The joint at the root of a robot thumb needs more force than its small gear motor gives directly, so the motor drives a 24-tooth gear of module 0.4, with 8.4 mm between the axes, through this pinion. The motor's shaft is 2.0 mm thick with a flat 0.75 mm from its centre, along its last 2.5 mm; the gear's teeth cover the outermost 1.4 mm of that length, a housing face lies 1.7 mm in from the shaft's end, and behind it the shaft stands in a 5 mm hole. Peak torque is 65 N mm in both directions, the motor's tiny gearhead shouldn't be hit or pressed on, and 200 are needed a year.

Two axes 8.4 mm apart at module 0.4 share 42 teeth, so this one has 18. That gears the motor down by 24:18 and raises its torque by a third. Eighteen is also just enough to hob at 20 degrees without undercutting the roots.

The tooth load is 65 / 3.6 = 18 N, which puts about 105 MPa on the root of a tooth 1.4 mm wide. Free-cutting brass takes that.

Pressing the pinion on would load the gearhead, so the bore slips on: 2.03 mm, with a flat that matches the shaft's and carries the torque. Retaining compound fills the 0.03 mm and stops rattle when the direction changes. A hub of 4.0 mm reaches back into the 5 mm hole and makes the piece 2.4 mm long, so it uses nearly the whole flat. The teeth end 0.3 mm short of the housing.

The part in FreeCAD (millimetres):

```python
"""Base pinion."""

import math
import FreeCAD as App
import Part
from FreeCAD import Vector

PIN_D = 2.0
GEAR_MODULE, GEAR_W, GEAR_HUB_D, GEAR_BACKLASH = 0.4, 1.4, 4.0, 0.04
BASE_PAIR = (18, 24)
SHAFT_FLAT, BOND_PLAY = 0.75, 0.03
CASE_SHOULDER = 2.4


def polar(length, angle):
    return Vector(length * math.cos(math.radians(angle)), length * math.sin(math.radians(angle)), 0)


def tip_radius(teeth):
    return GEAR_MODULE * (teeth / 2 + 1)


def pinion_bore():
    """Slips onto the flat of the motor's shaft."""
    shaft = Part.makeCylinder((PIN_D + BOND_PLAY) / 2, CASE_SHOULDER)
    return shaft.common(Part.makeBox(2 + SHAFT_FLAT + BOND_PLAY, 4, CASE_SHOULDER, Vector(-2, -2, 0)))


teeth = BASE_PAIR[0]
bore = pinion_bore()

pitch_r = GEAR_MODULE * teeth / 2
base_r, root_r, tip_r = pitch_r * math.cos(math.radians(20)), pitch_r - 1.25 * GEAR_MODULE, tip_radius(teeth)


def flank(r):
    """Half the angle that a tooth spans at radius r."""
    pressure = math.acos(min(base_r / r, 1))
    return math.degrees((math.pi * GEAR_MODULE / 2 - GEAR_BACKLASH) / (2 * pitch_r) + math.tan(math.radians(20)) - math.radians(20) - math.tan(pressure) + pressure)


edges = []
for k in range(teeth):
    at, after = 360 * k / teeth, 360 * (k + 1) / teeth
    up = [polar(r, at - flank(r)) for r in (base_r, pitch_r, tip_r)]
    down = [polar(r, at + flank(r)) for r in (tip_r, pitch_r, base_r)]
    foot = polar(root_r, at + flank(base_r))
    edges += [
        Part.LineSegment(polar(root_r, at - flank(base_r)), up[0]).toShape(),
        Part.Arc(*up).toShape(),
        Part.LineSegment(up[2], down[0]).toShape(),
        Part.Arc(*down).toShape(),
        Part.LineSegment(down[2], foot).toShape(),
        Part.LineSegment(foot, polar(root_r, after - flank(base_r))).toShape(),
    ]

wheel = Part.Face(Part.Wire(edges)).extrude(Vector(0, 0, GEAR_W))
hub = Part.makeCylinder(GEAR_HUB_D / 2, CASE_SHOULDER - GEAR_W, Vector(0, 0, GEAR_W))
wheel = wheel.fuse(hub).removeSplitter().cut(bore)

result = wheel
Part.show(result)
```
